The right drive wheel of a floor robot hangs on a swinging arm that is also its gear case. This part closes the case and supports the gears' pins.

Datum: wheel axis, x forward, y up, z outward from the case's rim.
- At its floor, 11 below the rim, the case is a band round circles of radius 17.8 at (0, 0), 15.5 at (18.5, -5), 12.7 at (34.7, -5), 10.7 at (46.5, 0.5) and 13.8 at (51.2, 10.5). Its outside tapers by 1°, so the rim's edge lies 0.2 further in.
- Screw bosses of 5.2 mm, for 2.2 mm screws, stand at (-18.9, 0), (59.7, 22.7) and (39.5, -17.9).
- Pins of 2 mm, with a chamfer 0.2 long, stand 1.5 proud at (18.5, -5), (34.7, -5) and (46.5, 0.5). The first pushes sideways with up to 40 N.
- The arm swings 28° on a fixed 4 mm pin at (58, -7).
- The housing's wall is at z 3.6.
- A fixed peg at 108° stops the arm by the rim's edge, with up to 170 N.

Hair and grit must stay out. 400,000 a year.

This is a lid that works as a bearing plate, so it needs stiffness and exact hole positions. I mould it in PA6 with 30% glass, 2.4 mm thick, to the case's outline at its floor. Its edge then stands 0.2 outside the tapered rim and meets the stop peg alone. The gear pins can't hold the plate against that, for they sit only 1.5 deep in the case's floor and would tilt. So the screws must. The 170 N point at the wheel axis, and the screw at (-18.9, 0) is the nearest and takes the most. Even with all 170 N and the first pin's 40 N on it, the plate sees 210 / (2.2 x 1.2) = 80 MPa there; this nylon, when damp, bears about 100.

Each gear pin enters a blind hole 1.55 deep. Blind holes keep dirt out. Of the 1.5 that enters, the lead-in takes 0.3 and the pin's chamfer 0.2. That leaves 1.0, so 40 N gives 40 / (2 x 1.0) = 20 MPa.

The housing's wall leaves only 3.6 mm. A screw head 1.8 high on a 2.4 plate would touch it. I sink the heads by 1.2, which leaves 1.2 under them and about 0.6 of air above.

Round the pivot the plate grows to 3.3. That gives the 4.2 bore more length and brings its face within 0.3 of the wall, so the arm can't wander outward.

CAD program (build123d, mm):

```python
"""Right arm cover. The origin is on the wheel axis, at the inner face of the case's floor; the rim is at z = 11."""

import math
from functools import cache
from build123d import *

DRAFT, SHORT_DRAFT, SHORT_WALL = 0.6, 1, 30  # walls under 30 high take the larger draft
PILOT = 2.3
SMALL_CLEAR = 2.4
SMALL_BOSS = 5.2
CASE_T = 2.4
CASE_H = 11
CASE_WALL = 2
PIN_D = 2
PIN_L = 14
SHIFT = 0.3
STAGES = [(0.8, 36, 12), (0.6, 41, 13), (0.5, 38, 14), (0.5, 30, 14)]  # module, wheel, pinion, from the output to the motor: 55 to 1
WHEEL_CHAIN = (-15, 0, 25, 65)
ARM_PIVOT = (58, -7)
ARM_BORE = 4.2
HOUSING_OUT = 14.6


def polar(r, angle, about=(0, 0)):
    return (about[0] + r * math.cos(math.radians(angle)), about[1] + r * math.sin(math.radians(angle)))


def bearing(a, b):
    return math.degrees(math.atan2(b[1] - a[1], b[0] - a[0]))


def disc(d, *places):
    with BuildSketch() as s, Locations(*(places or [(0, 0)])):
        Circle(d / 2)
    return s.sketch


def outline(corners, r=0, grow=0):
    """A polygon; r rounds every corner, and a corner (x, y, r) has a radius of its own."""
    with BuildSketch() as s:
        Polygon(*[c[:2] for c in corners], align=None)
        if grow:
            offset(amount=grow, kind=Kind.INTERSECTION)
        for c in corners:
            if radius := c[2] if len(c) > 2 else r:
                fillet(s.vertices().sort_by_distance(c[:2])[0], radius)
    return s.sketch


def wrap(circles, grow=0):
    """The outline of a band stretched round circles (x, y, r)."""
    circles = [(x, y, r + grow) for x, y, r in circles]
    here, angle, arcs = max(circles, key=lambda c: c[0] + c[2]), 0, []
    while angle < 360:
        ahead = [((bearing(here, c) - math.degrees(math.acos((here[2] - c[2]) / span)) - angle) % 360, -span, c) for c in circles if (span := math.dist(here[:2], c[:2])) > abs(here[2] - c[2])]
        step, _, following = min((round(a, 9) % 360, far, c) for a, far, c in ahead)
        arcs.append([here, angle, angle + step])
        here, angle = following, angle + step
    if arcs[-1][0] == arcs[0][0]:
        arcs[0][1] = arcs.pop()[1] - 360
    with BuildSketch() as s:
        with BuildLine():
            for (c, a0, a1), (following, _, _) in zip(arcs, arcs[1:] + arcs[:1]):
                if a1 - a0 > 1e-6:
                    ThreePointArc(*[polar(c[2], a, c) for a in (a0, (a0 + a1) / 2, a1)])
                Line(polar(c[2], a1, c), polar(following[2], a1, following))
        make_face()
    return s.sketch


def usual_draft(height):
    return SHORT_DRAFT if abs(height) < SHORT_WALL else DRAFT


def prisms(sketch, z0, z1, draft=None, on=Plane.XY):
    """The sketch at z0, drawn toward z1 and narrowing by the draft."""
    solids, draft = [], usual_draft(z1 - z0) if draft is None else draft
    for face in sketch.faces():
        solid = Solid.extrude(face, (0, 0, z1 - z0))
        if draft:
            walls = [f for f in solid.faces() if abs(f.normal_at().Z) < 0.01]
            solid = solid.draft(walls, Plane.XY if z1 > z0 else -Plane.XY, draft)
        solids.append(solid.moved(on.offset(z0).location))
    return solids


def pad(sketch, z0, z1, draft=None, on=Plane.XY, mode=Mode.ADD):
    add(prisms(sketch, z0, z1, draft, on), mode=mode)


def plate(sketch, z0, z1, on=Plane.XY):
    pad(sketch, z0, z1, 0, on)


def pierce(sketch, z0, z1, on=Plane.XY):
    pad(sketch, z0, z1, 0, on, Mode.SUBTRACT)


def spun(profile, a0=0, a1=360, on=Plane.XY):
    """A profile of (r, z) or (r, z, fillet) revolved about the plane's z."""
    face = outline(profile).face().moved(Plane.XZ.location)
    return Solid.revolve(face, a1 - a0, Axis.Z).moved(on.location * Rot(0, 0, a0))


def turned(profile, places=((0, 0),), mode=Mode.ADD, on=Plane.XY):
    solid = spun(profile)
    add([solid.moved(on.location * Pos(*p)) for p in places], mode=mode)


def bored(profile, places=((0, 0),), on=Plane.XY):
    turned(profile, places, Mode.SUBTRACT, on)


def pilots(places, mouth, bottom, d=PILOT, on=Plane.XY, draft=0):
    """Holes with a lead-in, for thread-forming screws and pins; d holds half way down."""
    way, taper = math.copysign(0.3, bottom - mouth), abs(bottom - mouth) / 2 * math.tan(math.radians(draft))
    bored([(0, mouth), (d / 2 + taper + 0.3, mouth), (d / 2 + taper, mouth + way), (d / 2 - taper, bottom), (0, bottom)], places, on)


def chain(stages, angles):
    """The axes of a train, from its output to its motor."""
    places = [(0, 0)]
    for (module, wheel, pinion), angle in zip(stages, angles):
        places.append(polar(module * (wheel + pinion) / 2, angle, places[-1]))
    return places


def gear_room(stages, places, motor_r=11.8):
    return [(*p, module * (wheel / 2 + 1 - SHIFT) + 0.8) for (module, wheel, _), p in zip(stages, places)] + [(*places[-1], motor_r)]


def case_ears(room, angles):
    """Screw bosses on the case's wall, where it faces each angle."""
    furthest = lambda a: max(room, key=lambda c: c[2] + math.hypot(*c[:2]) * math.cos(math.radians(a - bearing((0, 0), c))))
    return [polar(furthest(a)[2] + CASE_WALL + 1.1, a, furthest(a)) for a in angles]


def case_outline(room, ears):
    return wrap(room, CASE_WALL) + disc(SMALL_BOSS, *ears)


def case_cover(room, ears, places):
    plate(case_outline(room, ears), CASE_H, CASE_H + CASE_T)
    pilots(places[1:-1], CASE_H, (CASE_H + PIN_L) / 2 + 0.05, PIN_D + 0.05)
    pierce(disc(SMALL_CLEAR, *ears), CASE_H, CASE_H + CASE_T)


WHEEL_AXES = chain(STAGES, WHEEL_CHAIN)
WHEEL_ROOM = gear_room(STAGES, WHEEL_AXES)
WHEEL_EARS = case_ears(WHEEL_ROOM, (180, 55, -70))
HEAD_SEAT = 1.2


@cache
def make_right_arm_cover():
    with BuildPart() as cover:
        case_cover(WHEEL_ROOM, WHEEL_EARS, WHEEL_AXES)
        plate(disc(8.4, ARM_PIVOT), CASE_H, HOUSING_OUT - 0.3)
        pierce(disc(ARM_BORE, ARM_PIVOT), CASE_H, HOUSING_OUT)
        pierce(disc(SMALL_BOSS + 0.6, *WHEEL_EARS), CASE_H + CASE_T - HEAD_SEAT, HOUSING_OUT)
    return cover.part


result = make_right_arm_cover()
```
